A simulator's floor deck lies above a round frame tube and must be propped on it between its main fixings.

- The tube is level, 70 mm outside and anodised. Nothing may be drilled into it.
- The deck's underside is 45 mm above the tube's axis.
- The deck, 8 mm thick, has two countersunk holes for M6 x 20 screws, 28 mm to each side of the tube's axis, on a line square to it.
- A person may step right above it: 1,000 N downward.
- The deck shakes and tilts in use; the prop must not wander sideways or rattle.
- 80 are needed each year.

The load only presses down, so the part can be a saddle that sits on the tube and hangs from the deck's two screws. I mill it from 6061 bar.

It is 70 mm across the tube and 24 mm along it. The hollow underneath has the tube's own 35 mm radius and spans about 45 mm of its width, which keeps the block from sliding off sideways. A 1,000 N step then presses with under 1 MPa. Over the crown 10 mm of metal remains.

The ends reach down beside the crown to 27 mm above the axis. That gives each M6 thread 18 mm of depth, right through, so the 12 mm of screw below the deck never meets a hole's floor.

Set down dry, the saddle could still rattle. Its hollow has the tube's nominal radius, so a tube just 0.2 mm thin leaves a gap of 0.1 mm over the crown, and no metal takes that up. I therefore bed it on the tube in a bead of neutral-cure silicone, which fills the gap and needs no hole in the tube. The deck's main fixings are tightened first and then the saddle's two screws, all while the bead is wet, so that it sets to the gap that is really there.

The model, in FreeCAD:

```python
"""Deck rest. The origin lies on the tube's axis, midway along the block; y points up to the deck, and z along the tube."""

import FreeCAD as App
import Part
from FreeCAD import Vector

CRADLE_D = 70  # the tube's diameter
CRADLE_OUTER = 45  # the deck's underside, above the tube's axis
REST_L, REST_W, REST_FOOT, REST_SCREW = 70, 24, 27, 28
TAP_D = 6
Y = Vector(0, 1, 0)
Z = Vector(0, 0, 1)
SIDES = (1, -1)

thickness = REST_W
depth = CRADLE_OUTER - REST_FOOT

block = Part.makeBox(REST_L, depth, thickness, Vector(-REST_L / 2, REST_FOOT, -thickness / 2))
tube = Part.makeCylinder(CRADLE_D / 2, thickness + 2, Vector(0, 0, -thickness / 2 - 1), Z)  # the tube's nominal radius; a bed of silicone fills what gap is left
holes = [Part.makeCylinder(TAP_D / 2, depth + 2, Vector(s * REST_SCREW, CRADLE_OUTER + 1, 0), -Y) for s in SIDES]

result = block.cut([tube] + holes)
Part.show(result)
```
